A child connects two toy power units with short leads, and each lead needs an end that snaps sideways onto a terminal. The terminal is a nickel-plated post of 4.8 mm diameter. Measured up from the housing face it stands on, its plain cylinder runs from 0 to 4.8 mm, and a card roof lies at 6.5 mm. A housing wall stands 5.8 mm from the post's axis on two sides. The lead is 1.4 mm over its insulation, and its stripped end gets soldered. A heat-shrink sleeve, 4 mm shrinking to 1 mm and 9 mm long, will cover the joint. Current reaches 0.55 A. The end should come off with a pull of 3 to 5 N, survive being swapped often to reverse the car, and never hang on the solder alone. Four per kit means 80,000 a year.

It must be spring and conductor at once, so I stamp it from 0.4 mm phosphor bronze and plate it with nickel. At 80,000 a year a die with forming stations pays.

Two jaws follow the post at a radius of 2.25 mm against its 2.4 mm, so each is sprung open by 0.15 mm and keeps pressing. They wrap 25° past the post's middle, which makes the clip snap on, and their tips flare outward to guide it. I expect 3 to 5 N to pull it off, to be tested.

Behind the jaws the strip forms a trough 2.8 mm wide outside, in which the wire is soldered. Further back, two wings are crimped over the insulation and take the pull before the solder does. The sleeve goes over both. The whole clip is 3.5 mm high and fits the 4.8 mm of plain post. Main bends have an inside radius of 0.8 mm, twice the strip's thickness, so that the spring strip doesn't crack. The wings fold tighter, at 0.3 mm or three quarters of the thickness, and could crack there: trial crimps in the chosen strip must come out whole before the die is made.

The model, in CadQuery:

```python
"""Lead clip."""

from math import atan2, cos, degrees, pi, radians, sin, sqrt
import cadquery as cq

POST_D = 4.8
CLIP_T, CLIP_R = 0.4, 0.8  # spring strip, and its bend radius
CLIP_GRIP = 0.15  # a post springs each jaw open by so much; the clip should pull off with 3 to 5 N, to be tested
CLIP_H, JAW_H, JAW_END, JAW_FLARE, JAW_TIP = 3.5, 2.2, 115.0, 55.0, 0.6
CLIP_LAND = 0.4  # flat between two bends
STEM_FROM, TROUGH_TO, WING_FROM, STEM_TO = 6.0, 8.6, 9.4, 11.0
CRIMP_H, WING_R, WING_GAP = 1.2, 0.3, 0.1  # two wings are crimped over the lead's insulation
STEM_W = CLIP_LAND + 2 * (CLIP_R + CLIP_T)


def polar(angle, r, along=0.0, centre=(0.0, 0.0)):
    """The point at r from the centre, moved on by so much along the tangent."""
    c, s = cos(radians(angle)), sin(radians(angle))
    return centre[0] + r * c - along * s, centre[1] + r * s + along * c


def trace(outline, points):
    """Draws one side of a jaw: a line first, then bends and flats by turns."""
    outline = outline.lineTo(*points[1])
    for bend_end, flat_end in zip(points[2::2], points[3::2]):
        outline = outline.tangentArcPoint(bend_end, relative=False).lineTo(*flat_end)
    return outline


def jaw_wall():
    """One wall of the trough with the jaw it runs on to, on the +y side."""
    grip_r = POST_D / 2 - CLIP_GRIP
    apart, across = grip_r + CLIP_T + CLIP_R, STEM_W / 2 + CLIP_R  # centre of the bend at a jaw's root
    root_x = sqrt(apart**2 + CLIP_LAND**2 - across**2)
    jaw_from = degrees(atan2(across, root_x) + atan2(CLIP_LAND, apart))
    root, flare = (root_x, across), polar(JAW_END, apart, CLIP_LAND)
    tip_angle = JAW_END - JAW_FLARE

    def side(t):
        """Corners of the strip at a depth t from its post side."""
        r = CLIP_R + CLIP_T - t
        return [
            (TROUGH_TO, across - r),
            (root_x, across - r),
            polar(jaw_from, -r, centre=root),
            polar(jaw_from, grip_r + t),
            polar(JAW_END, grip_r + t),
            polar(JAW_END, -r, centre=flare),
            polar(tip_angle, -r, centre=flare),
            polar(tip_angle, -r, JAW_TIP, flare),
        ]

    inner, outer = side(0), side(CLIP_T)[::-1]
    outline = cq.Workplane("XY", origin=(0, 0, CLIP_H - JAW_H)).moveTo(*inner[0])
    outline = trace(outline, inner).lineTo(*outer[0])
    return trace(outline, outer).close().extrude(JAW_H)


def lead_clip(crimped=True):
    """A trough that takes the wire, with two wings for its insulation; the walls run on as two jaws round the post, which stands on the z axis.
    z = 0 is the clip's own underside, not the housing face: on the post it may sit up to 1.3 mm above that face."""
    y, outside, inside = CLIP_LAND / 2, STEM_W / 2, STEM_W / 2 - CLIP_T
    bend = CLIP_R + CLIP_T
    low, knee = CLIP_H - JAW_H, CRIMP_H + CLIP_T - WING_R

    # floor and the low part of both walls
    stem = (
        cq.Workplane("YZ", origin=(STEM_FROM, 0, 0))
        .moveTo(outside, low)
        .lineTo(outside, bend)
        .tangentArcPoint((y, 0), relative=False)
        .lineTo(-y, 0)
        .tangentArcPoint((-outside, bend), relative=False)
        .lineTo(-outside, low)
        .lineTo(-inside, low)
        .lineTo(-inside, bend)
        .tangentArcPoint((-y, CLIP_T), relative=False)
        .lineTo(y, CLIP_T)
        .tangentArcPoint((inside, bend), relative=False)
        .lineTo(inside, low)
        .close()
        .extrude(STEM_TO - STEM_FROM)
    )

    wing = cq.Workplane("YZ", origin=(WING_FROM, 0, 0)).moveTo(outside, bend)
    wing_from = inside - WING_R
    if crimped:
        top = knee + WING_R + CLIP_T
        wing = (
            wing.lineTo(outside, knee)
            .tangentArcPoint((wing_from, top), relative=False)
            .lineTo(WING_GAP / 2, top)
            .lineTo(WING_GAP / 2, top - CLIP_T)
            .lineTo(wing_from, top - CLIP_T)
            .tangentArcPoint((inside, knee), relative=False)
        )
    else:
        top = knee + pi / 2 * (WING_R + CLIP_T / 2) + wing_from - WING_GAP / 2
        wing = wing.lineTo(outside, top).lineTo(inside, top)
    wing = wing.lineTo(inside, bend).close().extrude(STEM_TO - WING_FROM)

    jaw = jaw_wall()
    return stem.union(jaw).union(jaw.mirror("XZ")).union(wing).union(wing.mirror("XZ"))


result = lead_clip()
```
